Between a robot's elbow and the module that rolls its forearm, one piece must turn the corner. Datum: the elbow's axis and its output face.

- Elbow output: 24 mm spigot; six M4 on a 36 mm circle, the first 30° from the forearm's line; 4 mm dowel on that circle at 120°.
- Roll module: its axis runs along the forearm, square to the elbow's, 38 mm behind the output face. Its rear mounting face lies 61 mm from the elbow's axis. A 40 mm cap passes through toward the elbow; four M2.5 screws on a 46 mm circle, at 45°.
- A 3 mm cable comes out of the elbow's bore and enters the cap's side, facing the output, 48 mm from the elbow's axis.
- Loads: 64 N m about the elbow's axis; 24 N m bending across it.
- 60 needed a year.

The two mounting faces are square to each other, so the piece is an L. I mill it from a solid block of 7075-T6 in four set-ups, one of them for the M2.5 heads' pockets, which open toward the elbow. Two bolted plates would need screws in the edge of a thin ring, right in the corner.

The leg on the elbow is 56 mm wide and 8 mm thick, enough to sink the M4 heads. The ring on the roll module is 8 mm thick, with a 40 mm bore and a 28 mm outer radius.

The cable needs a way from the bore to the socket. A slot 6 mm wide runs down the leg to 50.5 mm from the axis, just past the socket and short of the inside corner's radius, so the cable lies within the leg's thickness.

The outer face also has a 1 mm recess. Beyond the elbow's output face, slot and recess leave at least 50 × 7 mm: 24 N m / 408 mm³ = 59 MPa in the leg, low for this alloy.

The weak spot is the 56 mm wide plate between the roll module and the leg. At 5 mm thick, it would see 24 N m / 233 mm³ = 103 MPa of bending, and the 64 N m would twist it with about 145 MPa of shear: together √(103² + 3 × 145²) = 271 MPa. A thick block of 7075-T6 yields at about 440 MPa, but under reversing loads it lasts only to about 160 MPa, so that plate could crack under repeated peaks. This plate and the whole ring are therefore 8 mm thick, with the extra 3 mm on the elbow's side: 24 N m / 597 mm³ = 40 MPa of bending and about 59 MPa of shear, together 110 MPa. A sharp inside corner would multiply that; its 2 mm radius keeps the local peak to at most about 1.4 times as much, 154 MPa, which is just under the limit. The four M2.5 heads sit in 5 mm pockets, 3 mm deep and open to the bore, so the screws are no longer than a 5 mm ring would need.

The model, in CadQuery:

```python
"""Elbow yoke. From the elbow's output to the ring on the forearm roll module's cap; the cable lies in its slot.
The origin is where the elbow's axis and the roll module's cross; the elbow's output face lies at y = -38 and looks toward -y, and the forearm runs along -z."""

import math
import cadquery as cq

CLEAR = {2.5: 2.9, 4: 4.5}
SINK = {2.5: 5, 4: 7.5}
SUNK = 0.2  # a sunk head lies this far under the face
LEAD = 0.5  # lead-in chamfers

# the elbow's output: bolt circle, thread, spigot, dowel, and the wires that pass it, as one bundle
OUT_PCD, OUT_SCREW, SPIGOT, DOWEL, CABLE = 36, 4, 24, 4, 4
# the roll module's cap: outside, bolt circle, tie screws, and thickness of the ring that they are made for
CAP_D, PCD, SCREW, TIES, PLATE = 40, 46, 2.5, 4, 5

FLANGE = 8  # output flange with sunk screws
ELBOW_YOKE, ELBOW_HEAD = 61, 28
ELBOW_PLATE, ELBOW_CORNER = 8, 2  # thickness of the plate and ring on the roll module, and the radius of the inside corner
ELBOW_OUT = cq.Plane(origin=(0, -38, 0), xDir=(0, 0, -1), normal=(0, -1, 0))
ROLL_SEAT = cq.Plane(origin=(0, 0, -ELBOW_YOKE), xDir=(0, -1, 0), normal=(0, 0, -1))


def leg(plane, r, length):
    """A round head of radius r with a leg along x."""
    return (
        cq.Workplane(plane)
        .moveTo(0, r)
        .threePointArc((-r, 0), (0, -r))
        .lineTo(length, -r)
        .lineTo(length, r)
        .close()
    )


inside = cq.Workplane(ELBOW_OUT)
outside = inside.workplane(offset=FLANGE)
seat = cq.Workplane(ROLL_SEAT)

part = (
    leg(ELBOW_OUT, ELBOW_HEAD, ELBOW_YOKE)
    .extrude(FLANGE)
    .union(leg(ROLL_SEAT, ELBOW_HEAD, FLANGE - ELBOW_OUT.origin.y).extrude(-ELBOW_PLATE))
)
part = part.edges("|X").edges(">Z").fillet(ELBOW_CORNER)

# shallow recess round the output and along the cable slot
r1, r2, length = ELBOW_HEAD - 4.5, 15, ELBOW_YOKE - 22
c = (r1 - r2) / length
s = math.sqrt(1 - c**2)
part = (
    part.copyWorkplane(outside)
    .moveTo(r1 * c, r1 * s)
    .threePointArc((-r1, 0), (r1 * c, -r1 * s))
    .lineTo(length + r2 * c, -r2 * s)
    .threePointArc((length + r2, 0), (length + r2 * c, r2 * s))
    .close()
    .cutBlind(-1)
)

# pilot bore, screw holes, dowel hole and cable slot on the elbow's output
part = part.copyWorkplane(inside).circle(SPIGOT / 2).cutBlind(FLANGE)
part = part.edges(cq.selectors.NearestToPointSelector(ELBOW_OUT.origin.toTuple())).chamfer(LEAD)
part = (
    part.copyWorkplane(outside)
    .polarArray(OUT_PCD / 2, 30, 360, 6)
    .cboreHole(CLEAR[OUT_SCREW], SINK[OUT_SCREW], OUT_SCREW + SUNK)
)
part = part.copyWorkplane(outside).polarArray(OUT_PCD / 2, 120, 360, 1).hole(DOWEL)
slot = ELBOW_YOKE - ELBOW_PLATE - ELBOW_CORNER - 0.5
half = CABLE / 2 + 1
part = (
    part.copyWorkplane(inside)
    .center((slot - half) / 2, 0)
    .slot2D(slot + half, 2 * half)
    .cutBlind(FLANGE)
)

# bore and tie screw holes in the ring that sits on the roll module's cap
part = part.copyWorkplane(seat).circle(CAP_D / 2).cutBlind(-ELBOW_PLATE)
part = part.edges(cq.selectors.NearestToPointSelector(ROLL_SEAT.origin.toTuple())).chamfer(LEAD)
part = part.copyWorkplane(seat).polarArray(PCD / 2, 45, 360, TIES).hole(CLEAR[SCREW])

for angle in (45, 135):  # pockets for the tie screws' heads, open to the bore
    part = (
        part.copyWorkplane(seat.workplane(offset=-ELBOW_PLATE))
        .slot2D(PCD + SINK[SCREW], SINK[SCREW], angle)
        .cutBlind(ELBOW_PLATE - PLATE)
    )

result = part
```
